On each side of a robot's control box, a bent 2 mm aluminium skin forms a pod for sensors; this part closes one open end of it and covers the skin's raw edge. Measure from the box's side wall, its floor and the wall's mid-length. At heights of 0, 67, 111 and 140 mm, the skin's outer face stands 8, 51, 51 and 1.2 mm out, and its edge lies 44, 74, 98 and 216 mm from mid-length. The wall itself ends at 222 mm and is 140 mm high. Shoots and posts brush past, and rain must stay out. Yearly need: 100.

The skin's edge slants through three planes, so the guard is a twisted shape with a groove along it. Milling or moulding that would be dear for 100 a year. Sintered nylon needs no tool, and it is tough enough to be brushed by posts; it is then filled and painted.

On the upright middle plane the skin sits 4 mm deep in the groove at the lower bend and 12 mm at the upper, measured along the wall, with a 2.5 mm lip outside and 4.5 mm of material inside. On the lower slope these are 2.1 and 3.4 mm thick. On the upper slope the lip is only 1.3 mm thick, and at the groove's mouth the material inside runs out a third of the way up. Past the skin's edge the guard goes on for 5 mm, so a shoot slides over plastic and not over cut sheet. At the top this shrinks to 2 mm, because the wall ends there.

From the groove a slanting web runs back to the side wall and closes the pod. The guard is glued to both wall and skin, so it needs no screws.

The groove is 2.5 mm wide for the 2 mm skin, because sintering holds only about 0.3 mm and the glue needs room. The extra is all on the inside, so that the lip stays as thick. The groove runs out through the guard's top and foot, which gives the skin's cut ends room too. It is masked before painting, or the paint would take up the glue's room.

Above the upper bend the skin's edge begins its slant 2.3 mm late. A lip that started 4 mm in from the edge all the way up would miss it there by 0.7 mm, and about 20 mm of raw edge would lie bare. So at heights of 111 and 140 mm the lip starts 12 mm in. It covers at least 7 mm of the upper slope, measured along the wall.

The model, in FreeCAD:

```python
"""Left pod guard, as seen from outside; it lies at -y. The side wall's face is at x = 230, the floor at z = 445 and the wall's mid-length at y = 0."""

import math
import FreeCAD as App
import Part
from FreeCAD import Vector

MODULE_TOP = 585
MODULE_HALF_W = 230
COVER_T = 2
POD_ROWS = [(445, 60, 238, 44), (512, 118, 281, 74), (556, 168, 281, 98), (585, 220, 231.2, 216)]  # z; half length at the wall; x and half length outside
GROOVE_W = 2.5  # room for glue and for what sintering can't hold
GROOVE_ROWS = [(443.325, 60, 236.925, 43.3), *POD_ROWS[1:3], (585.725, 220, 229.955, 219.1)]  # the skin's slopes, run on past both its cut ends


def polygon(points):
    return Part.makePolygon(points + points[:1])


def faceted(corners, t, r):
    """A strip bent to the left at each corner (x, z, half length) of its outer face, seen along +y."""
    normal = Vector(0, -1, 0)
    points = [Vector(x, 0, z) for x, z, _ in corners]
    ways = [(b - a).normalize() for a, b in zip(points, points[1:])]
    turns = [0, *(math.degrees(a.getAngle(b)) for a, b in zip(ways, ways[1:])), 0]
    parts = []
    for k, way in enumerate(ways):
        left = normal.cross(way)
        ends = []
        for j, s in ((k, 1), (k + 1, -1)):
            p = points[j] + way * (s * (r + t) * math.tan(math.radians(turns[j] / 2)))
            ends.append([p - normal * corners[j][2], p + normal * corners[j][2]])
        start, end = ends
        parts.append(Part.Face(polygon(start + end[::-1])).extrude(left * t))
        if turns[k + 1]:
            section = Part.Face(polygon(end + [p + left * t for p in end[::-1]]))
            parts.append(section.revolve(end[0] + left * (r + t), normal, turns[k + 1]))
    return parts[0].multiFuse(parts[1:])


# The guard's outline at each level
outlines = []
for z, at_wall, x, outside in POD_ROWS:
    proud = 2 if z == MODULE_TOP else 5
    lip = 12 if z >= POD_ROWS[2][0] else 4  # above the upper bend the skin's edge begins its slant late
    corners = (MODULE_HALF_W, at_wall), (max(x - 7, MODULE_HALF_W + 0.6), outside - lip), (x + 2.5, outside - lip), (x + 2.5, outside + proud), (MODULE_HALF_W, at_wall + proud)
    outlines.append([Vector(a, -b, z) for a, b in corners])

# Ruled sides, closed by one flat face on the wall and one at each end
wires = [polygon(points) for points in outlines]
sides = [f for f in Part.makeLoft(wires, False, True).Faces if f.CenterOfMass.x > MODULE_HALF_W + 0.01]
wall_face = Part.Face(polygon([points[0] for points in outlines] + [points[-1] for points in outlines[::-1]]))
guard = Part.makeSolid(Part.makeShell(sides + [wall_face, Part.Face(wires[0]), Part.Face(wires[-1])]))

# The groove has the skin's outer face and is wider on the inside
groove = faceted([(x, z, outside) for z, _, x, outside in GROOVE_ROWS], GROOVE_W, 2 * COVER_T - GROOVE_W)

result = guard.cut(groove)
Part.show(result)
```
